The steered wheel of a small driverless carrier may turn 90° each way. If its controls fail, something solid must stop it 3° later.

Datum: the steering axis and the underside of the fixed bridge above the wheel.
1. The bridge is 12 mm steel. A plastic sheet lies on it, so nothing may stand above its top.
2. The place for each stop is 150 mm from the axis, 116.6° round from the turning arm's middle position.
3. The arm's flanks are straight, 50 mm either side of its centre line. The arm lies 29 to 40 mm below the bridge.
4. A ring gear of 122.5 mm tip radius is fixed under the bridge and must stay clear.
5. The steering drive can push with 240 N m, and turns the arm at 60° a second. Its motor's rotor, 1.2 kg and 58 mm across, is geared 160:1 to the arm.
6. Two stops per vehicle, 120 a year.

At 93° the stop's centre is 150 × sin 23.6° = 60 mm from the arm's centre line. The flank takes 50 of that, so a round post must have a radius of 10. I use 20 mm bright bar in S235. Being round, it needs no setting by angle.

It is 37 mm long and overlaps the arm's edge by 8 mm. The ring gear stays 17.5 mm away.

The arm strikes 137 mm out, so the force is 240 / 0.137 = 1.75 kN. It acts 33 mm below the bridge and gives 58 N m. At the threaded root that is about 78 N/mm², well under the steel's yield.

That holds for a steady push only. In a runaway the arm arrives at 60° a second, and the rotor counts as ½ × 1.2 × 0.029² × 160² = 12.9 kg m² at the steering axis, which makes 7 J. The post can spring with only 0.1 J before it yields. Its foot bears on a ring 11 to 19 mm across, between the screw's hole and the chamfer. That ring crushes at 235 × (19³ − 11³) / 12 = 108 N m, or 3.3 kN at the arm, and the drive still pushes with 1.75 kN. If the gears took up none of the rest, the post would give 7 / (3.3 − 1.75) = 4.5 mm, so the arm would stop about 2° late, and the screw might break.

So the post as drawn misses the need in a runaway. Its foot must also be welded to the bridge all round, with a 5 mm fillet, before the bridge is machined. Then the post would bend at about 8.3 kN and give about 1 mm, so the arm would stop up to half a degree late. The weld would carry about 160 N/mm², and may carry about 200. After such a hit, the bridge with its stops must be replaced and the steering gearbox checked before the vehicle runs again.

An M10 thread, 22 mm deep, takes a countersunk screw from above, which leaves the bridge's top flush. To keep the foot from tipping under the steady push, the screw must clamp with about 6 kN; an M10 gives over 20. Both ends are chamfered. The post as drawn is zinc plated; to be welded, it must stay bare and be painted with the bridge.

CAD program (FreeCAD, mm):

```python
"""Stop post, on its own axis. Its free lower end is z = 0; its tapped foot, at z = 37, meets the bridge's underside.

RING_TOP, BRIDGE_Z and STOP_BOTTOM are heights above the floor."""

import FreeCAD as App
import Part
from FreeCAD import Vector

PITCH = {3: 0.5, 4: 0.7, 5: 0.8, 6: 1.0, 8: 1.25, 10: 1.5, 12: 1.75}
CORE = {3: 2.5, 4: 3.3, 5: 4.2, 6: 5.0, 8: 6.8, 10: 8.5, 12: 10.2}
RING_TOP = 282
FACING = 1
BRIDGE_Z = RING_TOP - FACING
STOP_D = 20
STOP_BOTTOM = 244


def chamfer_end(shape, z, size):
    """Chamfer the rim at height z."""
    rim = [e for e in shape.Edges if abs(e.CenterOfMass.z - z) < 1e-4]
    return shape.makeChamfer(size, rim)


def tapped(shape, d, z, depth):
    """Blind thread down from height z, with the core hole running on three pitches."""
    r, deep = CORE[d] / 2, depth + 3 * PITCH[d]
    thread = Part.makeCylinder(d / 2, depth, Vector(0, 0, z - depth))
    core = Part.makeCylinder(r, deep - depth, Vector(0, 0, z - deep))
    tip = Part.makeCone(0, r, 0.6 * r, Vector(0, 0, z - deep - 0.6 * r))
    return shape.cut(thread.multiFuse([core, tip]).removeSplitter())


length = BRIDGE_Z - STOP_BOTTOM
p = Part.makeCylinder(STOP_D / 2, length)
p = chamfer_end(p, 0, 1)
p = chamfer_end(p, length, 0.5)
p = tapped(p, 10, length, 22)

result = p.removeSplitter()
Part.show(result)
```
